Closing the back of an 86 mm square, corner-fluted motor, this part carries the rotor's rear bearing, the sensor board and the cable fittings on a dusty vehicle. From the stator's rear face as zero, the stator's corners are turned to 97 mm over 2 mm, coils and wiring reach 9 mm back within 67 mm diameter, a 10 × 26 × 8 mm bearing starts at 15 mm with a 1.4 mm spring washer behind it, and a 60 mm ring-shaped board rests at 13.6 mm on three M2.5 screws on a 34 mm circle. Four M4 × 60 screws at 72 × 40 mm clamp everything; two 5 mm pins, ±20 mm across and 36 mm below the axis, stand out 11 mm; leads with plugs fitted leave at the top, under a cover on two M3 screws at ±16, 8.5 mm back; a plug holder takes two M3 screws on one side, 7 mm below the axis at 13.5 and 20.5 mm. Yearly need: 300.

The bearing must line up with the stator, so the 97 mm register and the 26 mm seat are cut in one set-up. I mill the part from 6061-T6 square bar in four set-ups, which 300 a year allows, and paint it.

It is 28 mm long and repeats the motor's fluted outline. Lugs reach 2 mm over the stator's turned corners. A 72 mm bore clears the wiring.

From the rear wall a 42 mm boss comes forward to 13.6 mm. Its face carries the board, and its bore holds bearing and spring washer, with 3.6 mm of wall left behind them.

The slot for the leads is 22 mm wide and open towards the stator, so the housing slides over leads that already have their plugs. Pin holes of 5.2 mm, 12 mm deep, let the pins guide the housing while the magnets pull. The register still does the centring. The clamp screws' heads sink 4.5 mm, so nothing stands out at the back.

The part in build123d (millimetres):

```python
"""Rear housing. z = 0 is the face that lies on the stator."""

import math
from build123d import *

LEAD = 0.5  # lead-in chamfer
PITCH = {2.5: 0.45, 3: 0.5, 4: 0.7, 5: 0.8, 6: 1, 10: 1.5}
TAP_DRILL = {2.5: 2.05, 3: 2.5, 4: 3.3, 5: 4.2, 6: 5, 10: 8.5}
CLEARANCE = {2.5: 2.7, 3: 3.4, 4: 4.5, 5: 5.5, 6: 6.6, 10: 11}
B6000 = (10, 26, 8)
TYRE_D = 190
AXLE_Z = TYRE_D / 2
OFFSET = 18  # the output shaft above the motor's axis
MOTOR_Z = AXLE_Z - OFFSET
CARRIER_W = 54
CASE_L = 70
CASE_Y = CARRIER_W / 2
FLANGE_Y = CASE_Y + CASE_L
MOTOR_W, FLUTE, FLUTE_R, FLUTE_EDGE = 86, 15.5, 8, 1.5
FRONT_L = 20
STACK_L = 30
REAR_L = 28
REGISTER_D, LUG = 97, 2  # the housings' lugs centre the stack by its turned corners
STACK_Y = FLANGE_Y + FRONT_L
REAR_Y = STACK_Y + STACK_L
COIL_ROOM_D = 72
REAR_FLOOR = 24
PIN_SPAN, PIN_DROP, PIN_L, PIN_DEPTH, PIN_WAY = 40, 36, 50, 9, 5.2  # two pins guide stator and rear housing over the magnets
PIN_REAR = PIN_L - PIN_DEPTH - STACK_L + 1
REAR_BOSS_D, REAR_BOSS_Z, REAR_BEARING_Z = 42, 13.6, 15
WAVE_WASHER = (21.4, 25.6, 0.3, 1.4)  # bore, outside, sheet, working height
TIE_HOLES = (72, 40)
TIE_SCREW = 4
TIE_HEAD_D = 8
TIE_HEAD = 4.5
BOARD_CIRCLE = 34
BOARD_SCREW = 2.5
BOARD_THREAD = 5.5
BOARD_SCREW_AT = 90
LEAD_SLOT_W, LEAD_SLOT_L, LEAD_SLOT_DEPTH, LEAD_SLOT_R = 22, 22, 10, 3.5  # open toward the stator, so that it slides over the phase leads
COVER_L = 35.5
COVER_Y = REAR_Y + REAR_L - COVER_L
COVER_SPAN = 32
COVER_SCREW_Y = 16
COVER_SCREW = 3
COVER_THREAD = 6.5
HOLDER_Y = 157
HOLDER_Z = 70
HOLDER_L = 14
HOLDER_PITCH = 7
HOLDER_THREAD = 9
DOWN = (Align.CENTER, Align.CENTER, Align.MAX)


def polar(radius, angle, about=(0, 0)):
    return (about[0] + radius * math.cos(math.radians(angle)), about[1] + radius * math.sin(math.radians(angle)))


TIE_SCREWS = [(i * TIE_HOLES[0] / 2, j * TIE_HOLES[1] / 2) for i in (-1, 1) for j in (-1, 1)]
PINS = [(side * PIN_SPAN / 2, -PIN_DROP) for side in (-1, 1)]
BOARD_SCREWS = [polar(BOARD_CIRCLE / 2, BOARD_SCREW_AT + 120 * k) for k in range(3)]
COVER_SCREWS = [(side * COVER_SPAN / 2, COVER_SCREW_Y) for side in (-1, 1)]
HOLDER_SCREWS = [(HOLDER_L + side * HOLDER_PITCH) / 2 for side in (-1, 1)]  # from the holder's front
HOLDER_IN_REAR = [(-MOTOR_W / 2, HOLDER_Z - MOTOR_Z, HOLDER_Y + along - REAR_Y) for along in HOLDER_SCREWS]


def drill_depth(thread, depth):
    return depth + 3 * PITCH[thread]


def tapped_hole(thread, depth):
    """A blind thread with its core hole, down from the current locations."""
    Cylinder(thread / 2, depth, align=DOWN, mode=Mode.SUBTRACT)
    Cylinder(TAP_DRILL[thread] / 2, drill_depth(thread, depth), align=DOWN, mode=Mode.SUBTRACT)


def bore(d, depth, lead=LEAD):
    """A flat-bottomed bore, down from the current locations, with its lead-in."""
    Cylinder(d / 2, depth, align=DOWN, mode=Mode.SUBTRACT)
    if lead:
        Cone(d / 2, d / 2 + lead, lead, align=DOWN, mode=Mode.SUBTRACT)


def on_top(z, places=((0, 0),)):
    return Locations(*[(x, y, z) for x, y in places])


def from_below(z, places=((0, 0),)):
    return Locations(*[Location((x, y, z), (180, 0, 0)) for x, y in places])


def motor_outline():
    """The square motor frame, fluted at its corners for the gearhead bolts."""
    with BuildSketch() as outline:
        Rectangle(MOTOR_W, MOTOR_W - 2 * FLUTE)
        Rectangle(MOTOR_W - 2 * FLUTE, MOTOR_W)
        corners = outline.vertices().sort_by_distance((0, 0, 0))
        fillet(corners[:4], FLUTE_R)
        fillet(outline.vertices().sort_by_distance((0, 0, 0))[-8:], FLUTE_EDGE)
    return outline.sketch


fluted = motor_outline()
top = Plane((0, MOTOR_W / 2, 0), x_dir=(1, 0, 0), z_dir=(0, 1, 0))
with BuildPart() as housing:
    extrude(fluted.moved(Pos(0, 0, -LUG)), amount=REAR_L + LUG)
    chamfer(housing.edges().group_by(Axis.Z)[-1], LEAD)
    with from_below(-LUG):
        bore(REGISTER_D, LUG)
        bore(COIL_ROOM_D, LUG + REAR_FLOOR, 0)
    with on_top(REAR_L):
        Cylinder(REAR_BOSS_D / 2, REAR_L - REAR_BOSS_Z, align=DOWN)
    with from_below(REAR_BOSS_Z):
        bore(B6000[1], REAR_BEARING_Z + B6000[2] + WAVE_WASHER[3] - REAR_BOSS_Z)
    with from_below(REAR_BOSS_Z, BOARD_SCREWS):
        tapped_hole(BOARD_SCREW, BOARD_THREAD)
    with on_top(REAR_L, TIE_SCREWS):
        bore(TIE_HEAD_D, TIE_HEAD, 0)
        bore(CLEARANCE[TIE_SCREW], REAR_L, 0)
    with from_below(0, PINS):
        bore(PIN_WAY, PIN_REAR)
    with BuildSketch(top):
        RectangleRounded(LEAD_SLOT_W, 2 * LEAD_SLOT_L, LEAD_SLOT_R)
    extrude(amount=-LEAD_SLOT_DEPTH, mode=Mode.SUBTRACT)
    with Locations(top):
        with on_top(0, [(x, REAR_Y - COVER_Y - y) for x, y in COVER_SCREWS]):
            tapped_hole(COVER_SCREW, COVER_THREAD)
    with Locations(*[Location(at, (0, -90, 0)) for at in HOLDER_IN_REAR]):
        bore(COVER_SCREW, HOLDER_THREAD, 0)

result = housing.part
```
